Fixed by two 4 mm screws, this part carries a lamp's ceiling cover and the mains terminals. From the cover's centre at the ceiling, it must stay within x = ±95 mm, y = -28 to 34 and 30 mm depth, and hold four M3 screws entering from the ends at y = ±18, 13 mm down, over which the cover is pushed up. It also takes a 16 mm cable grommet at (0, -12.5) with a 1.5 mm lip on each side, terminal screws at (-35, -17.5) and (-35, -7.5), an earth screw at (40, -21) and a safety wire's ring of 1.5 mm wire near (16, -6), clear of a driver whose top is 6.5 mm down at y = 3 to 33; one end may be pulled down with 135 N, and 20,000 are made a year.

The pull reaches the ceiling screws through the feet. With 135 N at the end flange and 14 mm to a screw at the inner end of its slot, 1.5 mm steel with 56.5 mm of net width sees about 89 MPa, 0.38 of S235's yield. Stamping it in a progressive die with zinc plating suits the volume.

The middle is sunk by 3 mm. That gives the grommet's lip and the 1.6 mm clinch nuts room above the sheet while the feet lie flat on the ceiling; the deck still ends 4.5 mm down, above the driver. Slots in the feet forgive holes drilled 160 to 172 mm apart.

The end flanges hold clinch nuts for the cover's screws. Their lowest 8 mm lean in by 15° and have tapered corners, which lead the cover on. A tab cut from the deck and bent down has a 4 mm hole for the safety ring, so no extra piece is needed.

The model, in FreeCAD:

```python
"""Ceiling bracket, hanging from the ceiling at z = 0.

Its origin lies at y = 3 (BRACKET_Y) from the cover's centre, so each y here is 3 less than in the brief.
"""

import FreeCAD as App
import Part
from FreeCAD import Vector
from math import cos, radians, tan

CANOPY_L = 200
CANOPY_W = 70
CANOPY_T = 1
END_INSET = 4
BEND_RELIEF = 0.5
END_X = CANOPY_L / 2 - END_INSET
HANG_DROP = 13
HANG_PITCH = 36
HANG_SHIFT = 6
END_PLAY = 0.2
SIDE_PLAY = 1
HANGERS = [side * HANG_PITCH / 2 for side in (-1, 1)]
BRACKET_H, BRACKET_T, FOOT_X, JOGGLE, JOGGLE_ANGLE, TIP_H, TIP_ANGLE, TIP_TAPER = 27, 1.5, 72, 3, 30, 8, 15, 7
SLOT_X, SLOT_L, SLOT_W, MAINS_X, MAINS_Y, MAINS_HOLE, BRACKET_EARTH = 83, 6, 4.5, -35, -15.5, 16, (40, -24)
EYE_X, EYE_Y, EYE_W, EYE_H, EYE_DROP, EYE_D, EYE_GAP = 16, -9, 10, 12, 7.5, 4, 2.5  # a lanced tab for the safety wire
BRACKET_L, BRACKET_W, BRACKET_Y = 2 * (END_X - CANOPY_T) - END_PLAY, CANOPY_W - 2 * CANOPY_T - HANG_SHIFT - SIDE_PLAY, HANG_SHIFT / 2
BEND_R, MIDDLE_Z = 1.5 * BRACKET_T, -JOGGLE - BRACKET_T / 2  # both in the middle of the sheet
LANCE_FROM, LANCE_TO = EYE_X - BEND_R - BEND_RELIEF, EYE_X + EYE_H + EYE_GAP
POLE_PITCH = 10
CLINCH_D = 4.2
MAINS_SCREWS = [(MAINS_X, MAINS_Y + s * POLE_PITCH / 2) for s in (-1, 1)]


def bracket_line():
    """Middle line (x, z) of half the bracket: middle, joggle, foot, flange, tip."""
    x, z = (BRACKET_L - BRACKET_T) / 2, -BRACKET_T / 2
    return [(0, MIDDLE_Z), (FOOT_X - JOGGLE / tan(radians(JOGGLE_ANGLE)), MIDDLE_Z), (FOOT_X, z), (x, z),
            (x, TIP_H - BRACKET_H), (x - TIP_H * tan(radians(TIP_ANGLE)), -BRACKET_H)]


def bent_sheet(line, width, y=0):
    """Sheet bent along a middle line (x, z), with its width centred on y."""
    points = [Vector(px, y - width / 2, pz) for px, pz in line]
    runs = [(b - a).normalize() for a, b in zip(points, points[1:])]
    normals = [Vector(-u.z, 0, u.x) for u in runs]

    # points of the middle line with their normals: three for each bend
    stations = [(points[0], normals[0])]
    for p, u, v, m, n in zip(points[1:], runs, runs[1:], normals, normals[1:]):
        half_turn = u.getAngle(v) / 2
        trim = BEND_R * tan(half_turn)
        crown = p + (v - u).normalize() * (BEND_R / cos(half_turn) - BEND_R)
        stations += [(p - u * trim, m), (crown, (m + n).normalize()), (p + v * trim, n)]
    stations.append((points[-1], normals[-1]))

    upper = [p + n * (BRACKET_T / 2) for p, n in stations]
    lower = [p - n * (BRACKET_T / 2) for p, n in reversed(stations)]
    profile = []
    for side, other in ((upper, lower), (lower, upper)):
        last = side[0]
        for i in range(1, len(side) - 1, 3):
            start, crown, end = side[i:i + 3]
            profile += [Part.LineSegment(last, start), Part.Arc(start, crown, end)]
            last = end
        profile += [Part.LineSegment(last, side[-1]), Part.LineSegment(side[-1], other[0])]
    wire = Part.Wire([curve.toShape() for curve in profile])
    return Part.Face(wire).extrude(Vector(0, width, 0))


def slot(x, y, depth):
    """Slot along x, centred on (x, y), from z = -depth up to z = 0."""
    x1, x2, r = x - SLOT_L / 2, x + SLOT_L / 2, SLOT_W / 2
    profile = [
        Part.LineSegment(Vector(x1, y - r, -depth), Vector(x2, y - r, -depth)),
        Part.Arc(Vector(x2, y - r, -depth), Vector(x2 + r, y, -depth), Vector(x2, y + r, -depth)),
        Part.LineSegment(Vector(x2, y + r, -depth), Vector(x1, y + r, -depth)),
        Part.Arc(Vector(x1, y + r, -depth), Vector(x1 - r, y, -depth), Vector(x1, y - r, -depth)),
    ]
    wire = Part.Wire([curve.toShape() for curve in profile])
    return Part.Face(wire).extrude(Vector(0, 0, depth))


half = bent_sheet(bracket_line(), BRACKET_W)
tip = min(half.Faces, key=lambda face: face.CenterOfMass.z)
tip_corners = [e for e in tip.Edges if abs(e.tangentAt(e.FirstParameter).y) < 0.5]
half = half.makeChamfer(TIP_TAPER, tip_corners)
bracket = half.fuse(half.mirror(Vector(0, 0, 0), Vector(1, 0, 0))).removeSplitter()

depth = JOGGLE + BRACKET_T
openings = [slot(s * SLOT_X, -BRACKET_Y, depth) for s in (-1, 1)]
openings.append(Part.makeCylinder(MAINS_HOLE / 2, depth, Vector(0, MAINS_Y, -depth)))
openings += [Part.makeCylinder(CLINCH_D / 2, depth, Vector(x, y, -depth)) for x, y in [*MAINS_SCREWS, BRACKET_EARTH]]
openings.append(Part.makeBox(LANCE_TO - LANCE_FROM, EYE_W + 2 * EYE_GAP, depth,
                             Vector(LANCE_FROM, EYE_Y - EYE_W / 2 - EYE_GAP, -depth)))
bracket = bracket.cut(openings)

eye = bent_sheet([(LANCE_FROM, MIDDLE_Z), (EYE_X, MIDDLE_Z), (EYE_X, MIDDLE_Z - EYE_H)], EYE_W, EYE_Y)
eye_hole = Part.makeCylinder(EYE_D / 2, 2 * BRACKET_T,
                             Vector(EYE_X - BRACKET_T, EYE_Y, MIDDLE_Z - EYE_DROP), Vector(1, 0, 0))
hanger_holes = [
    Part.makeCylinder(CLINCH_D / 2, 2 * BRACKET_L, Vector(-BRACKET_L, y - BRACKET_Y, -HANG_DROP), Vector(1, 0, 0))
    for y in HANGERS
]

result = bracket.fuse(eye).removeSplitter().cut([eye_hole, *hanger_holes])
Part.show(result)
```
